- Carries a round guide rail in front of a press brake's bed. Sheet supports slide along the rail; there is a post about every 250 mm, 340 a year in all.
- Datum: the rail's axis. The rail is 40 in diameter, and the bed's flat front face lies 65 behind the axis.
- The supports run on open ball bushes that pass every post. Their housings reach 13 behind the axis and 40 above and below it.
- The machine's table overhangs 80 above the axis.
- Load from one bush directly over a post: 1.6 kN forward, away from the bed, and 0.9 kN down. This comes from 100 kg at the tip of a support arm and the support's own weight.
- The rail and its posts are joined first, then fitted to the bed from the front.

The post may touch the rail only from behind, where the bushes are open. I make it a T: a web with a hollow saddle of 40 diameter, and a foot on the bed. It is sawn from S235 flat bar and milled. The saddle starts 18 behind the axis, 5 clear of the bushes.

An M10 screw from the rear holds the rail. The web is 18 thick, so the 16 mm head bears on it, and the head is sunk 10.5 so that the foot lies flat.

Two M8 screws hold the foot 30 below the axis, where a key passes under the rail. The load tips the foot about its lower edge: 1,600 × 42 + 900 × 65 = 126 Nm. The screws stand 12 above that edge and take 5 kN each.

Across their holes the 12 mm foot then sees (10.5 - 1.6) kN × 12 / 1,008 mm³ = 106 N/mm². At 8 mm it would be 238, past yield.

The model, in CadQuery:

```python
"""Rail post."""

import cadquery as cq


def span(size, middle=0):
    """The two ends of a size about its middle."""
    return middle - size / 2, middle + size / 2


CLEARANCE = {3: 3.4, 4: 4.5, 5: 5.5, 6: 6.6, 8: 9, 10: 11, 12: 13.5, 16: 17.5, 20: 22, 24: 26, 30: 33, 36: 39}
COUNTERBORE = {5: 10, 6: 11, 8: 15, 10: 18, 12: 20, 16: 26, 20: 33, 36: 58}
BED_T = 100
BED_FACE = -BED_T / 2
POST_FOOT_T, POST_WEB, POST_FILLET = 12, 18, 5
FRONT_RAIL_D = 40
FRONT_RAIL_Y = -115
POST_SCREWS = [(x, -30) for x in span(36)]


def make_rail_post():
    foot, web = BED_FACE - FRONT_RAIL_Y, POST_WEB / 2
    top = foot - POST_FOOT_T
    post = (
        cq.Workplane("YZ")
        .polyline([(foot, -42), (foot, 33), (top, 33), (top, web), (15, web), (15, -web), (top, -web), (top, -42)])
        .close()
        .extrude(30, both=True)
        .edges("|X")
        .edges(cq.selectors.BoxSelector((-31, top - 1, -web - 1), (31, top + 1, web + 1)))
        .fillet(POST_FILLET)
    )
    post = post.cut(cq.Workplane("YZ").circle(FRONT_RAIL_D / 2).extrude(30, both=True))
    foot_face = cq.Workplane("ZX", origin=(0, foot, 0))
    return (
        post.copyWorkplane(foot_face)
        .pushPoints([(0, 0)])
        .cboreHole(CLEARANCE[10], COUNTERBORE[10], 10.5, foot)
        .copyWorkplane(foot_face)
        .pushPoints([(z, x) for x, z in POST_SCREWS])
        .hole(CLEARANCE[8], POST_FOOT_T)
    )


result = make_rail_post()
```
